- Part: one half of the closed end of a 4 mm surgical needle; a mirrored half completes it. Five of each a year.
- Job: turn a flexible chain from straight down to straight out sideways.
- The needle is a tube, 4 mm outside and 3 mm inside. Its end (height 0) is bored 3.35 mm wide and 0.6 mm deep.
- The chain is 2.04 mm across and needs 0.045 to 0.06 mm of play. Its ring magnets, which set its width, come in grades 0.01 mm apart, to suit each finished channel. Its links are 0.7 mm long and touch on rims 0.54 mm from its middle. A joint tips 55° at most.
- On leaving a bend, the chain springs back about 5°. It needs a straight guide before it comes free.
- Load: 15 N up on the end, 30 N at peaks.
- It passes through brain tissue: nothing may stand out beyond 4 mm, and little length may lie below the outlet.

No cutter can follow a channel round so tight a bend, so the end is split along the channel's middle plane. Each half is milled in stainless 316, and its half channel can be polished before the two are welded.

The channel is 2.1 mm across, which leaves the 2.04 mm chain 0.06 mm of play, the most it may have. Polishing widens the channel, so it is gauged once the halves are welded, and takes the grade of magnets that keeps the play within 0.045 to 0.06 mm. Its bend has a radius of 1.6 mm, which tips each joint by 0.7 / (1.6 - 0.54) = 0.66 rad, or 38°, well under 55°. To win a straight exit inside 4 mm, the channel runs 0.7 mm off centre toward the back, where 0.25 mm of wall is left. The exit rises 5° to cancel the spring-back.

From the tube's 3 mm bore a funnel narrows to the channel over 4 mm, from the spigot's top to 3.5 mm below the tube's end. A spigot, 3.33 mm across and 0.5 mm long, centres the tip in the tube for welding. The end is a shallow dome, 9.8 mm below the tube, with about 1.7 mm of metal under the bend.

The part in FreeCAD (millimetres):

```python
"""Needle tip. One half of the domed end, whose channel turns the chain out. z = 0 is the tube's end."""

import math

import FreeCAD as App
import Part
from FreeCAD import Vector

SLIP = 0.02
NEEDLE_D = 4
NEEDLE_BORE = 3
TIP_L, TIP_DOME, TIP_SPIGOT = 9.8, 1, (3.35, 0.5)  # its seams are welded and polished flush
CHANNEL_D, CHANNEL_R, CHANNEL_X, BEND_Z, FUNNEL_Z = 2.1, 1.6, -0.7, -5.3, -3.5  # the channel runs down the back wall, which leaves room for a straight exit
EXIT_RISE = 5  # the chain springs back by as much, and stands square within 4 degrees
BEND = Vector(CHANNEL_X + CHANNEL_R, 0, BEND_Z)


def polar(length, angle):
    a = math.radians(angle)
    return Vector(length * math.cos(a), 0, length * math.sin(a))


def channel_path():
    start = Vector(CHANNEL_X, 0, BEND_Z)
    middle = BEND + polar(CHANNEL_R, 180 + (90 + EXIT_RISE) / 2)
    end = BEND + polar(CHANNEL_R, 270 + EXIT_RISE)
    return Part.Wire([
        Part.makeLine(Vector(CHANNEL_X, 0, FUNNEL_Z), start),
        Part.Arc(start, middle, end).toShape(),
        Part.makeLine(end, end + polar(NEEDLE_D / 2, EXIT_RISE)),
    ])


spigot, top = (TIP_SPIGOT[0] - SLIP) / 2, TIP_SPIGOT[1]
up = Vector(0, 0, 1)
body = Part.makeCylinder(NEEDLE_D / 2, TIP_L - TIP_DOME, Vector(0, 0, TIP_DOME - TIP_L), up, 180)
plug = Part.makeCylinder(spigot, top, Vector(0, 0, 0), up, 180)

# the dome is level at the axis; the sphere's poles lie along y, clear of it
dome_r = ((NEEDLE_D / 2) ** 2 + TIP_DOME ** 2) / (2 * TIP_DOME)
ball = Part.makeSphere(dome_r, Vector(0, 0, dome_r - TIP_L), Vector(0, 1, 0))
dome = ball.common(Part.makeBox(2 * NEEDLE_D, NEEDLE_D, 2 * TIP_DOME, Vector(-NEEDLE_D, 0, -TIP_L - TIP_DOME)))
tip = body.multiFuse([plug, dome]).removeSplitter()

throat = Part.Wire(Part.makeCircle(CHANNEL_D / 2, Vector(CHANNEL_X, 0, FUNNEL_Z)))
mouth = Part.Wire(Part.makeCircle(NEEDLE_BORE / 2, Vector(0, 0, top)))
tip = tip.cut(Part.makeLoft([throat, mouth], True))
tip = tip.cut(channel_path().makePipeShell([throat], True, False))

result = tip
Part.show(result)
```
